- A folding loop for carrying a 6 kg cassette. Two face each other and are gripped together in one hand.
- Datum: the pivot axis, at the middle of its length.
- It turns on two 4.3 mm journals. Each leg has the space from 46.6 mm (a screw head) to 57.2 mm (a flange) from the middle.
- It folds into a recess whose floor is 3.4 mm below the axis and whose end wall is 80 mm away. The top face is 3.1 mm above the axis, and nothing may stand above it. A fingertip must be able to reach the grip.
- The other loop's axis is 16 mm away, parallel.
- Loads: 150 N pulled on the grip; 150 N pushed on the grip while the loop lies tipped over on the other one.
- Bare or gloved hands, damp clean room, regular washing.
- 800 a year.

The shallow recess decides the section. Only 3.1 mm is free above the axis, so the loop is 6 mm thick with leg ends rounded to 3 mm about the pivot. They turn without touching the floor, 0.4 mm below.

I mill it flat from 6061-T6 plate, tumble it and hard anodise it. The reach of 56 mm leaves 24 mm at the recess end for a fingertip. The opening is 94 mm wide, for four fingers, and the edges are rounded by 1 mm.

Grip and legs are 10 mm wide. A 150 N pull gives 150 × 104 / 4 = 3,900 N mm on 100 mm³, about 40 MPa. Tipped over, the loop bears on the other 14.8 mm from its axis. Each leg then bends by 75 × 40 = 3,000 N mm across its thin side, about 52 MPa. Both are far below yield.

The 4.4 mm eyes leave room for their own coat round the journals.

The part in FreeCAD (millimetres):

```python
"""Handle."""

import FreeCAD as App
import Part
from FreeCAD import Vector

HANDLE_W, HANDLE_REACH, HANDLE_BAR, HANDLE_T = 114, 56, 10, 6
HANDLE_R, HANDLE_INNER_R, HANDLE_EDGE_R = 8, 5, 1
EYE_D = 4.4


def rounded_block(reach, width, radius):
    """A block from the leg ends out to reach, its two far corners rounded."""
    block = Part.makeBox(reach + HANDLE_T / 2, width, HANDLE_T, Vector(-HANDLE_T / 2, -width / 2, -HANDLE_T / 2))
    corners = [e for e in block.Edges if e.CenterOfMass.x > reach - 1 and abs(e.CenterOfMass.z) < 1]
    return block.makeFillet(radius, corners)


# A U about the pivot axis, y
handle = rounded_block(HANDLE_REACH, HANDLE_W, HANDLE_R).cut(
    rounded_block(HANDLE_REACH - HANDLE_BAR, HANDLE_W - 2 * HANDLE_BAR, HANDLE_INNER_R)
)
handle = handle.makeFillet(
    HANDLE_EDGE_R, [e for e in handle.Edges if abs(e.CenterOfMass.z) > 1 and e.CenterOfMass.x > 0]
)

# round leg ends
r = HANDLE_T / 2
sides = Part.makePolygon([
    Vector(0, -HANDLE_W, r),
    Vector(0, -HANDLE_W, HANDLE_T),
    Vector(-HANDLE_T, -HANDLE_W, HANDLE_T),
    Vector(-HANDLE_T, -HANDLE_W, -HANDLE_T),
    Vector(0, -HANDLE_W, -HANDLE_T),
    Vector(0, -HANDLE_W, -r),
])
arc = Part.Arc(Vector(0, -HANDLE_W, -r), Vector(-r, -HANDLE_W, 0), Vector(0, -HANDLE_W, r)).toShape()
ends = Part.Face(Part.Wire(sides.Edges + [arc])).extrude(Vector(0, 2 * HANDLE_W, 0))
eye = Part.makeCylinder(EYE_D / 2, 2 * HANDLE_W, Vector(0, -HANDLE_W, 0), Vector(0, 1, 0))

result = handle.cut(ends).cut(eye)
Part.show(result)
```
